This plate is the floor of a small racing quadcopter and clamps four arm roots, 5.5 mm thick, from below. Measured from the frame's centre with the nose toward -y, M3 screws pass at (±12.5, ±23) and (±25.5, ±19.5) mm; the arms leave at 38.5 degrees from the cross axis, and each lifts with up to 17.5 N at 106 mm. Toward the nose it carries two M3 posts at (±12.5, -74), two upright camera plates 1.5 mm thick at x = ±10.25 with 6 mm tabs centred at y = -61, a buzzer 18 mm wide tied down at y = -47.5, and a receiver of 18 x 11 mm taped on at y = -35. Four screws at (±10, ±10) in the deck above must stay within reach of a key from below. It flies outdoors, must be light, and nine are needed a year.

The plate has to hold the arm roots flat and carry a light nose bay, at little weight. I mill it from 1.5 mm 7075-T6 sheet: nine a year don't pay for a stamping die, and a flat outline needs no other shaping than cutting.

Four ears spread under the arm roots, where the lifting moment enters, about 17.5 N x 70 mm = 1.2 N m at each arm. Between ears and nose the plate narrows to 26 mm, and it widens again to 31.8 mm round the two posts.

Windows take out weight. The middle one, 26 x 25 mm, also leaves the four deck screws open to a key. All M3 holes are 3.2 mm. The slots for the camera plates are 1.7 mm wide, which gives their tabs 0.2 mm of clearance. Two slots of 4 x 1.8 mm at x = ±9.35 lead a cable tie close round the buzzer.

The model, in build123d:

```python
"""Bottom plate."""

from build123d import *

PLATE_T = 1.5
POST_X = 12.5
NOSE_Y = -74
POST_Y = 23
PRESS_NUT_AT = (25.5, 19.5)
M3_CLEAR = 3.2
LOBE = 3.4  # plate round a standoff screw
BODY_X = POST_X + LOBE
EAR = [(16, 27.5, 6), (23, 28, 6), (32, 19.5, 4.5), (22.5, 10, 8), (18.5, 4, 8)]  # the clamp under one arm root
BOTTOM_NOSE = [(0, -75, 4), (8, -78.4, 3), (BODY_X, NOSE_Y - LOBE, 3), (BODY_X, -68, 6), (13, -62, 10), (13, -27.3, 4)]
WINDOW_R = 2.5
BOTTOM_WINDOWS = [(-65, 14, 14), (-43, 12, 24), (-22, 13, 10), (0, 26, 25)]
TIE_SLOT = (1.8, 4)
CAMERA_W = 19  # 19 mm micro camera format, M2 at each side
SIDE_T = 1.5
SIDE_TAB = (-61, 6)  # y, length
SIDE_SLOT_W = 1.7
CAPACITOR = (10, 20, 32)  # diameter, length, y
BUZZER = (18, 12, 11)
BUZZER_Y = -47.5
TIE_T = 0.7


def four(x, y):
    return [(-x, -y), (x, -y), (x, y), (-x, y)]


def pair(x, y):
    return [(-x, y), (x, y)]


def outline(corners):
    """A face from corners (x, y, radius)."""
    with BuildSketch(mode=Mode.PRIVATE) as sketch:
        Polygon(*[c[:2] for c in corners], align=None)
        for x, y, radius in corners:
            if radius:
                fillet(sketch.vertices().sort_by_distance((x, y, 0))[0], radius)
    return sketch.sketch


def symmetric(half):
    """The whole outline from its half at x >= 0."""
    right = [c for c in half if c[0] or c[2]]
    return outline(right + [(-x, y, r) for x, y, r in reversed(right) if x])


POSTS = four(POST_X, POST_Y)
NOSE_POSTS = pair(POST_X, NOSE_Y)
PRESS_NUTS = four(*PRESS_NUT_AT)
SIDE_X = (CAMERA_W + SIDE_T) / 2
FRONT_EAR = [(x, -y, r) for x, y, r in EAR]
CLAMP_TIES = (BUZZER[0] / 2 + TIE_T / 2, CAPACITOR[0] / 2 + TIE_T / 2)


def windows(rows):
    with BuildSketch(mode=Mode.PRIVATE) as sketch:
        for y, width, length in rows:
            with Locations((0, y)):
                RectangleRounded(width, length, WINDOW_R)
    return sketch.sketch


def side_slots():
    with BuildSketch(mode=Mode.PRIVATE) as sketch:
        with Locations(*pair(SIDE_X, SIDE_TAB[0])):
            SlotCenterToCenter(SIDE_TAB[1] - 0.6, SIDE_SLOT_W, rotation=90)
    return sketch.sketch


with BuildPart() as plate:
    with BuildSketch():
        add(symmetric(BOTTOM_NOSE + FRONT_EAR[1:] + EAR[::-1] + [(9, EAR[0][1], 3), (0, 17, 6)]))
        add(windows(BOTTOM_WINDOWS), mode=Mode.SUBTRACT)
        add(side_slots(), mode=Mode.SUBTRACT)
        with Locations(*pair(CLAMP_TIES[0], BUZZER_Y)):
            SlotOverall(TIE_SLOT[1], TIE_SLOT[0], rotation=90, mode=Mode.SUBTRACT)
    extrude(amount=PLATE_T)
    with Locations(*POSTS, *NOSE_POSTS, *PRESS_NUTS):
        Hole(M3_CLEAR / 2)

result = plate.part
```
